Inside a round instrument case, one fixed plate carries the display towards the front and two more boards towards the rear. Design that plate. Its centre is the origin.

- It goes in through a 99 mm bore and lies flat on two cast ribs, one each side, which start at x ±37.5. They have M3 threads at x ±42.5, y ±10.
- Four pairs of hexagon standoffs, 5.5 mm across flats, clamp it at x ±32, y ±16. The rear one's 6 mm M3 stud passes through and must find at least 3 mm of thread in the front one.
- Cable bundles pass from front to rear above and below it.
- Boards and standoffs weigh about 0.3 kg and reach some 60 mm to the front and 80 mm to the rear.
- Dry, up to 70 °C; 1,500 a year.

Nothing here needs a third dimension, so the plate is laser-cut from flat 6061-T6 sheet and tumbled to take off the burr. There are no bends, and no tool to pay for.

The outline is a 98 mm circle, 0.5 mm clear of the bore all round, cut to 44 mm high. The two flats open the space above and below for cables, and still leave more than 4 mm of metal outside the standoff holes.

Thickness is bounded by the stud. At 2.5 mm, 6 - 2.5 = 3.5 mm of thread remains for the front standoff, over the 3 mm asked. A plate of 2.66 mm would still leave 3.34 mm, but that is a steel gauge, not a stock thickness of 6061-T6 sheet; 2.5 mm is.

All eight holes are 3.4 mm, which gives M3 screws and studs some play to line up. The standoffs clamp the plate only 5.5 mm inboard of the ribs, but the boards' weight hangs up to 80 mm from the sheet. Taken all at that reach, it gives 3 N x 80 mm = 240 N·mm, which the two rows of standoffs, 32 mm apart, pass on as 3.75 N at each standoff. Over the 12 mm to the nearest M3 screw that is 45 N·mm, about 4 MPa in a 10 mm strip of the sheet, against a yield strength of some 240 MPa.

The model, in CadQuery:

```python
"""Board carrier."""

import cadquery as cq

SEAT_HOLE_X = 42.5
SEAT_HOLE_Z = 10
POST_X = 32
POST_Z = 16
CARRIER_R, CARRIER_H, CARRIER_T, CARRIER_HOLE = 49, 44, 2.5, 3.4  # stock sheet thickness
SIDES = (-1, 1)
POSTS = [(i * POST_X, j * POST_Z) for i in SIDES for j in SIDES]
SEAT_HOLES = [(i * SEAT_HOLE_X, j * SEAT_HOLE_Z) for i in SIDES for j in SIDES]

carrier = (
    cq.Workplane("XY")
    .circle(CARRIER_R)
    .extrude(CARRIER_T)
    .intersect(cq.Workplane("XY").rect(3 * CARRIER_R, CARRIER_H).extrude(CARRIER_T))
)
holes = (
    cq.Workplane("XY")
    .pushPoints(POSTS + SEAT_HOLES)
    .circle(CARRIER_HOLE / 2)
    .extrude(CARRIER_T)
)

result = carrier.cut(holes)
```
